A surveying instrument of 5.7 kg stands on three levelling screws, and each screw turns in one of these nuts. Measure from the nut's upper end.

- The screw is stainless, M8 × 0.75, and travels 5 mm each way.
- The nut sits in a bush bored 11 mm, which is open below and reaches 20 mm down. At the upper end it bears on a step with a 9.6 mm hole.
- An M3 set screw comes in radially through the bush, 3.5 mm below the upper end.
- At full lift a 9 mm washer on the screw's end must stop against the nut.

Turning the set screw must take out all thread play, and do so again after years of wear, while the levelling screw still turns by finger. At worst one nut carries the whole 56 N. It works outdoors from −20 to +50 °C. We need 9,000 a year.

The nut has to guide a fine screw without shake and be adjustable from one side. I turn it from brass C360, which runs well on a stainless screw.

It is 13 mm long, which gives 17 threads and a guide 1.6 times the screw's diameter. The outside is 10.98 mm, an easy fit in the 11 mm bore, so the nut can flex there.

A slit 1 mm wide runs the whole length on one side. It opens the ring, so the set screw can press the bore onto the thread instead of working against a closed tube. The set screw's seat lies a quarter turn from the slit, 3.5 mm below the upper end. It is a flat-bottomed pocket, 3.1 mm across and 0.5 mm deep, so the same screw also keeps the nut from turning or dropping out. About 1 mm of wall is left under it. The upper face stays plain, to bear on the bush's step and stop the washer.

CAD program (FreeCAD, mm):

```python
"""Footscrew nut. z runs up from its lower end, so its upper end is at z = 13; SET_SCREW_Z and FOOT_NUT_TOP are heights above the instrument's underside."""

import FreeCAD as App
import Part
from FreeCAD import Vector

SET_SCREW_Z = 41
FOOT_NUT_D, FOOT_NUT_L, FOOT_NUT_TOP, FOOT_NUT_SLIT, DIMPLE = 11, 13, 44.5, 1, 0.5  # the slit nut in each bush, which its set screw closes
UP = Vector(0, 0, 1)
LEFT = Vector(-1, 0, 0)


def turned(profile):
    """A profile of (radius, height) revolved about the z axis, with its seam at +y."""
    points = [Vector(0, r, z) for r, z in profile]
    face = Part.Face(Part.makePolygon(points + points[:1]))
    return face.revolve(Vector(0, 0, 0), UP, 360)


FOOT_NUT = [
    (4.3, 0),
    (FOOT_NUT_D / 2 - 0.01, 0),
    (FOOT_NUT_D / 2 - 0.01, FOOT_NUT_L - 0.3),
    (FOOT_NUT_D / 2 - 0.01 - 0.3, FOOT_NUT_L),
    (4, FOOT_NUT_L),
    (4, 0.3),
]

nut = turned(FOOT_NUT)
slit = Part.makeBox(FOOT_NUT_SLIT, FOOT_NUT_D, FOOT_NUT_L, Vector(-FOOT_NUT_SLIT / 2, 0, 0))
dimple = Part.makeCylinder(3.1 / 2, DIMPLE, Vector(FOOT_NUT_D / 2, 0, FOOT_NUT_L + SET_SCREW_Z - FOOT_NUT_TOP), LEFT)
nut = nut.cut(slit).cut(dimple).removeSplitter()

result = nut
Part.show(result)
```
